Under a woven, half-round table top, this part ties the rear bar to the curved rim and carries the catch that the brace pushes on. Its centre line lies 118 mm to the right of the top's middle. Forward distances count from the rear bar's front face. The rim's inner face is an arc of 280 mm radius about a point 70 mm forward on the middle line. Bar and rim are 20 mm square steel tube with level undersides. The catch is held from below by M6 screws at 74 and 94 mm. The brace bears up at 128 to 142 mm, while 150 N may press down at 375 mm. Rain comes through the weave. Each year 20,000 are needed, and as many mirrored for the left side.

This is a beam that overhangs the brace, so the worst moment is 150 N × (375 − 128) mm = 37,000 N mm. Galvanised tube, 20 × 20 × 1 mm, takes that at about 86 MPa and lies flush with its neighbours for welding.

The rear end is sawn square. The front end has one straight mitre across the chord of the rim's arc: 328 mm long on the inner side and 319 mm on the outer. A straight cut is enough, as the arc hardly curves over 20 mm.

A 1 mm wall holds only one turn of M6 thread, so the catch screws get rivet nuts in 9.2 mm holes, countersunk so that the catch lies flat. Both ends are closed by welding, so there is a 4 mm vent near each. Every hole is underneath, out of the rain.

CAD program (OpenSCAD, mm):

```openscad
// Rib. The right one, mitred to the bow. All its holes are underneath, out of the rain.

$fn = 96;

TUBE = 20;
WALL = 1;
TUBE_R = 2;
BRACE_D = 16;
VENT_D = 4;  // drain and vent holes
BRACE_Z = 263;
RIVNUT_HOLE = 9.2;  // 9.0 once coated
RIVNUT_HEAD_D = 10;
STRIP_T = 4;
TOP_W = 610;
TOP_DEPTH = 400;
RIM_Z = 377;  // underside of the steel
RIM_Y = 10;  // back of the steel; leaves room to lift the top at its steepest setting
RIB_X = 118;  // the ribs
VENT_IN = 15;  // how far a vent lies from a welded end
CATCH_SCREWS = [56, 76];
BRACE_L = 200;
STRAND_T = 1;
WAVE = 1.5;  // how far a weft rises over a warp and dips under it
WEAVE_T = 2 * (STRAND_T + WAVE);
RIM_R = TOP_W / 2 - WEAVE_T;
BOW_Y = TOP_DEPTH - 2 * WEAVE_T - RIM_R;
BAR_Z = RIM_Z - STRIP_T - BRACE_D / 2;
BRACE_ANGLE = asin((BAR_Z - BRACE_Z) / BRACE_L);
CATCH_Y = BRACE_L * cos(BRACE_ANGLE) + BRACE_D / 2;

function rib_length(s) =
    BOW_Y - TUBE + sqrt(pow(RIM_R - TUBE, 2) - pow(RIB_X + s * TUBE / 2, 2));

RIB_SHORT = rib_length(1);
RIB_LONG = rib_length(-1);
RIB_VENTS = [VENT_IN, RIB_SHORT - VENT_IN];
RIB_NUTS = [for (at = CATCH_SCREWS) CATCH_Y - at - RIM_Y - TUBE];

eps = 0.01;

module rounded_square(size, r) {
    offset(r = r) offset(delta = -r) square(size, center = true);
}

module square_tube(length) {
    rotate([-90, 0, 0])
        linear_extrude(length)
            difference() {
                rounded_square(TUBE, TUBE_R);
                rounded_square(TUBE - 2 * WALL, TUBE_R - WALL);
            }
}

// everything beyond the mitre
module mitre() {
    linear_extrude(2 * TUBE, center = true)
        polygon([
            [-1.5 * TUBE, 2 * RIB_LONG - RIB_SHORT],
            [1.5 * TUBE, 2 * RIB_SHORT - RIB_LONG],
            [1.5 * TUBE, RIB_LONG + 2 * TUBE],
            [-1.5 * TUBE, RIB_LONG + 2 * TUBE],
        ]);
}

module hole(d) {
    translate([0, 0, -eps])
        cylinder(h = TUBE / 4 + eps, d = d);
}

module rivnut_hole() {
    hole(RIVNUT_HOLE);
    translate([0, 0, -eps])
        cylinder(h = RIVNUT_HEAD_D / 2 + eps, r1 = RIVNUT_HEAD_D / 2 + eps, r2 = 0);
}

module rib() {
    difference() {
        square_tube(RIB_LONG + TUBE);
        mitre();
        for (y = RIB_VENTS)
            translate([0, y, -TUBE / 2]) hole(VENT_D);
        for (y = RIB_NUTS)
            translate([0, y, -TUBE / 2]) rivnut_hole();
    }
}

rib();
```
